This is the fixed half of the joint where a drone's arm folds down 90°. Take the joint's face and the tube's axis as datum.

The fixed tube, 25 × 1, ends 6 mm inboard of the face. The moving half has two 12 mm wide lugs, on pins 22.5 mm above and below the axis. The upper pin is a 6 mm ball lock pin with 30 mm grip. The lower is a 6 mm shoulder screw; there the lug has a 1 mm washer on one side and, on the other, a bush with a 1 mm flange and an 8 mm body that must slide under spring load. Folded, the moving half's heel stops 6.2 mm above the lower pin.

Lift brings 17.7 N·m, pressing the faces together 12 to 16 mm above the axis. A motor lead in 18.7 mm liners runs through the middle. Expect chemical spray. We make 800 a year.

The fork is milled from 7075-T6 and its pin holes are reamed to 6.05. Bare, this alloy would pit in the spray, so the fork is anodised before it is bonded. A 6 mm flange fills the space up to the tube, and a spigot 22.8 mm across and 25 long is bonded inside it. With a 19 mm bore for the liners, the spigot has about 600 mm³ of section modulus, so 17.7 N·m gives some 30 MPa. One rivet on top secures the bond.

The knuckles are 29.8 mm wide, just inside the lock pin's 30 mm grip. The upper slot is 12.2 mm for the 12 mm lug. The lower is 14.3, which takes lug, washer and flange with 0.3 to spare. One lower cheek is bored 8.05 so that the bush can slide and pass on the springs' force.

Both slots end 16.3 mm from the axis. The lower slot's floor is therefore the stop for the folded arm. Chamfers at the outer ends of the upper hole lead the lock pin in.

CAD program (CadQuery, mm):

```python
"""Hinge fork. On the root tube; the joint's face is x = 0. Disc springs on the pivot press the thrust bush, which slides in the cheek on +y, on the tongue,
and that on the friction washer: 1.3 N m, against 1.2 of the arm's weight. So an arm is lowered by hand, and stays folded."""

import math

import cadquery as cq

CHAMFER = 0.4  # lead-in of bores and spigots
TUBE_D = 25
FLANGE_T, FLANGE_D, KNUCKLE_AT = 6, 38, 22.5
FORK_W, FORK_SLOT, TONGUE_W = 29.8, 12.2, 12
KNUCKLE_ROOM = 6.2
SPIGOT_D, SPIGOT_L, SPIGOT_BORE, RIVET_AT, RIVET_HOLE = 22.8, 25, 19, 13, 3.1
PIN_HOLE = 6.05
THRUST_T = 1
THRUST_PLAY = 0.3
THRUST_HOLE = 8.05

KNUCKLE_END = KNUCKLE_AT + FLANGE_T


def fork_outline():
    y = FORK_W / 2
    z = math.sqrt((FLANGE_D / 2) ** 2 - y**2)  # where the disc meets the cheeks
    return (
        cq.Workplane("YZ")
        .moveTo(y, -KNUCKLE_END)
        .lineTo(y, -z)
        .threePointArc((FLANGE_D / 2, 0), (y, z))
        .lineTo(y, KNUCKLE_END)
        .lineTo(-y, KNUCKLE_END)
        .lineTo(-y, z)
        .threePointArc((-FLANGE_D / 2, 0), (-y, -z))
        .lineTo(-y, -KNUCKLE_END)
        .close()
    )


def hinge_side():
    """A hinge half seen along its pins: the flange on one side of the joint, and the two round knuckles."""
    return (
        cq.Workplane("XZ")
        .moveTo(-FLANGE_T, KNUCKLE_AT)
        .lineTo(-FLANGE_T, -KNUCKLE_AT)
        .threePointArc((0, -KNUCKLE_END), (0, -KNUCKLE_AT + FLANGE_T))
        .lineTo(0, KNUCKLE_AT - FLANGE_T)
        .threePointArc((0, KNUCKLE_END), (-FLANGE_T, KNUCKLE_AT))
        .close()
    )


PIVOT_SLOT = (-TONGUE_W / 2 - THRUST_T, TONGUE_W / 2 + THRUST_T + THRUST_PLAY)
FORK_SLOTS = [(1, (-FORK_SLOT / 2, FORK_SLOT / 2)), (-1, PIVOT_SLOT)]

fork = (
    fork_outline()
    .extrude(FLANGE_T, both=True)
    .edges("|X")
    .filter(lambda e: abs(e.Center().z) < KNUCKLE_AT)
    .fillet(3.5)
    .intersect(hinge_side().extrude(FLANGE_D, both=True))
)

for s, slot in FORK_SLOTS:
    fork = fork.cut(
        cq.Workplane("XY")
        .box(2 * FLANGE_D, slot[1] - slot[0], FLANGE_D)
        .translate((0, sum(slot) / 2, s * (KNUCKLE_AT - KNUCKLE_ROOM + FLANGE_D / 2)))
    )
    fork = fork.cut(
        cq.Workplane("XZ", origin=(0, 0, s * KNUCKLE_AT)).circle(PIN_HOLE / 2).extrude(FORK_W, both=True)
    )
fork = fork.cut(cq.Workplane("XZ", origin=(0, 0, -KNUCKLE_AT)).circle(THRUST_HOLE / 2).extrude(-FORK_W))

# mouths of the upper pin hole
fork = (
    fork.edges("%CIRCLE")
    .filter(
        lambda e: abs(e.radius() - PIN_HOLE / 2) < 1e-3
        and e.Center().z > 0
        and abs(e.Center().y) > FORK_W / 2 - 0.1
    )
    .chamfer(CHAMFER)
)

# spigot
fork = (
    fork.union(cq.Workplane("YZ", origin=(-FLANGE_T, 0, 0)).circle(SPIGOT_D / 2).extrude(-SPIGOT_L))
    .cut(cq.Workplane("YZ").circle(SPIGOT_BORE / 2).extrude(-(FLANGE_T + SPIGOT_L)))
    .edges("%CIRCLE")
    .filter(lambda e: abs(e.radius() - SPIGOT_BORE / 2) < 1e-3 or e.Center().x < -FLANGE_T - 1)
    .chamfer(CHAMFER)
)

# on top, where the lead doesn't bear
fork = fork.cut(
    cq.Workplane("XY", origin=(-FLANGE_T - RIVET_AT, 0, 0)).circle(RIVET_HOLE / 2).extrude(TUBE_D)
)

result = fork
```
